- First gear of a robot's roll drive, on the motor's shaft.
- Datum: the motor's mounting face. The shaft is 11 mm across and 30 mm long, with a 4 mm key that stands 1.5 mm above it, from 10 to 29 mm out.
- The mating wheel has module 1 and 66 teeth, on an axis 55 mm away. Its teeth lie 17 to 27 mm from the datum.
- The motor is fitted with the pinion already on it, through a bore of 49.4 mm that is 31 mm deep.
- Peak torque is 0.9 N·m in both directions, at up to 4,800 rpm, in grease.
- A reducer follows, and divides this pair's play by 50.
- Needed: 40 a year.

Module and centre distance leave 2 × 55 − 66 = 44 teeth. Over the tips that is 46 mm, so the pinion passes the 49.4 mm bore with 1.7 mm to spare all round.

The tooth force is 0.9/0.022 = 41 N, very little on a 10 mm face. I still use 42CrMo4, for wear at this speed. The blank is turned and reamed, broached for the key and hobbed.

A 24 mm hub runs from the teeth back toward the motor and stops 5 mm short of its face. It gives the key more length and makes room for an M4 set screw, 11 mm from the datum. The screw sits a quarter turn from the keyway, where the wall is a full 6.5 mm. The key carries the torque; the screw only keeps the pinion from creeping along the shaft.

Thinning each tooth by 0.05 mm gives the pair running play, which the reducer then makes harmless.

The model, in CadQuery:

```python
"""Roll pinion."""

import math
import cadquery as cq

LEAD_IN = 0.3
SHAFT = 11
KEY_WIDTH, KEY_HEIGHT = 4, 1.5
J4_MODULE = 1
J4_PINION = 44
J4_BACKLASH = 0.05
PINION_TEETH_Z = (-27, -17)
PINION_HUB_END = -5
HUB = 24
SET_SCREW, SET_SCREW_LENGTH, SET_SCREW_Z = 4, 7, -11


def polar(radius, angle):
    return radius * math.cos(math.radians(angle)), radius * math.sin(math.radians(angle))


def flank(module, teeth, backlash):
    """A 20 degree involute flank from root to tip: radius, and angle from the middle of the tooth."""
    pitch = module * teeth / 2
    base, root = pitch * math.cos(math.radians(20)), pitch - 1.25 * module
    involute = lambda r: math.tan(math.acos(min(base / r, 1))) - math.acos(min(base / r, 1))
    radii = [root + 2.25 * module * f for f in (0, 0.18, 0.36, 0.68, 1)]
    return [(r, math.degrees((math.pi * module / 2 - backlash) / (2 * pitch) + involute(pitch) - involute(r))) for r in radii]


def toothed(side, teeth, start):
    """The outline of a gear from one flank, at level start."""
    root, angle = side[0]
    outline = cq.Workplane("XY", origin=(0, 0, start)).moveTo(*polar(root, -angle))
    for k in range(teeth):
        up, down = ([polar(r, 360 * k / teeth + s * a) for r, a in side][::-s] for s in (-1, 1))
        outline = (
            outline
            .threePointArc(up[1], up[2])
            .threePointArc(up[3], up[4])
            .lineTo(*down[0])
            .threePointArc(down[1], down[2])
            .threePointArc(down[3], down[4])
            .lineTo(*polar(root, 360 * (k + 1) / teeth - angle))
        )
    return outline.close()


# turned blank, with a lead-in chamfer on each square outer corner
blank = (
    cq.Workplane("XY", origin=(0, 0, PINION_TEETH_Z[0]))
    .circle(J4_MODULE * (J4_PINION + 2) / 2)
    .extrude(PINION_TEETH_Z[1] - PINION_TEETH_Z[0])
    .faces(">Z").edges().chamfer(LEAD_IN)
    .faces(">Z").workplane()
    .circle(HUB / 2)
    .extrude(PINION_HUB_END - PINION_TEETH_Z[1])
    .faces(">Z").workplane()
    .hole(SHAFT)
    .faces("<Z or >Z").edges().chamfer(LEAD_IN)
)

teeth = toothed(flank(J4_MODULE, J4_PINION, J4_BACKLASH), J4_PINION, PINION_TEETH_Z[0] - 1).extrude(
    PINION_HUB_END - PINION_TEETH_Z[0] + 2
)

keyway = (
    cq.Workplane("XY")
    .box(SHAFT / 2 + KEY_HEIGHT + 0.3, KEY_WIDTH, PINION_HUB_END - PINION_TEETH_Z[0], centered=(False, True, False))
    .translate((0, 0, PINION_TEETH_Z[0]))
)

# thread at the major diameter
set_screw = (
    cq.Workplane("XZ", origin=(0, HUB / 2, SET_SCREW_Z))
    .circle(SET_SCREW / 2)
    .extrude(SET_SCREW_LENGTH)
)

result = teeth.intersect(blank).cut(keyway).cut(set_screw)
```
